Panels run into the end of a stop pin all day, and that end wears. Design it as a spare part that can be changed from the front, with the machine's pin in place.

It sits on the flat end of a round rod, 19.97 mm in diameter. The rod's end has a 12 mm recess, 3.5 deep with a 0.5 mm chamfer, and behind it an M8 thread that reaches 20 mm from the end. The rod belongs to an air cylinder, has no flats and is free to turn. With the pin out, 49 mm of it is bare behind the joint.

Panels press sideways with up to 380 N, centred 10.5 mm in front of the joint. The pin also pushes panels endways with 530 N. No part of the fastening may touch the panel, and nothing may stand out beyond the rod's diameter. Dust and chips are normal.

300 a year for new units, spares extra.

A wearing end needs a hard skin over a tough core, so the tip is 42CrMo4: turned, hardened, ground and chromed. It has the rod's diameter, 19.97 mm, and is 21 mm long, which puts the panels' 10.5 mm line at its middle.

One M8 x 30 socket screw holds it from the front. Its 8 mm head lies in a counterbore 14 mm wide and 8.3 deep, so it stays 0.3 mm behind the face. The flat ring round it, between the chamfers, is 2.2 mm wide, 115 mm², and pushes with 530 / 115 = 4.6 MPa.

A pilot, 11.97 mm wide and 3 long, fits the rod's recess. It centres the tip, and catches it should the joint slip. Tightened to 20 N m with thread locker, the screw clamps with about 20 / (0.2 x 0.008) = 12,500 N. At a friction of 0.1 that holds 1,250 N, against 380 N sideways. Radii of 0.5 mm at the pilot's root and the counterbore's floor ease the corners where hardened steel would crack first. The recess's chamfer clears the first of them.

To change the tip, dump the air with the pin out, and hold the bare rod in a soft split clamp. Otherwise it turns with the screw.

The part in CadQuery (millimetres):

```python
"""Tip."""

import cadquery as cq

CLEAR = {3: 3.4, 5: 5.5, 6: 6.6, 8: 9}
EDGE, LEAD_IN = 0.3, 0.5
ROD_D = 20
TIP_L, TIP_BORE, TIP_BORE_DEPTH, TIP_R = 21, 14, 8.3, 0.5
PILOT_D = 12
PILOT_L = 3
PILOT_PLAY = 0.03


def rim(part, d, z):
    """The circular edges of diameter d round the z axis at height z."""
    return [e for e in part.edges("%CIRCLE").vals() if abs(e.radius() - d / 2) < 1e-3 and (e.Center() - cq.Vector(0, 0, z)).Length < 1e-3]


d, pilot = ROD_D - PILOT_PLAY, PILOT_D - PILOT_PLAY
tip = (
    cq.Workplane("XY")
    .circle(d / 2)
    .extrude(-TIP_L)
    .faces(">Z")
    .workplane()
    .circle(pilot / 2)
    .extrude(PILOT_L)
    .faces("<Z")
    .workplane()
    .cboreHole(CLEAR[8], TIP_BORE, TIP_BORE_DEPTH)
)
tip = tip.newObject(rim(tip, d, 0) + rim(tip, d, -TIP_L) + rim(tip, pilot, PILOT_L)).chamfer(LEAD_IN)
tip = tip.newObject(rim(tip, TIP_BORE, -TIP_L)).chamfer(EDGE)
tip = tip.newObject(rim(tip, TIP_BORE, TIP_BORE_DEPTH - TIP_L) + rim(tip, pilot, 0)).fillet(TIP_R)

result = tip
```
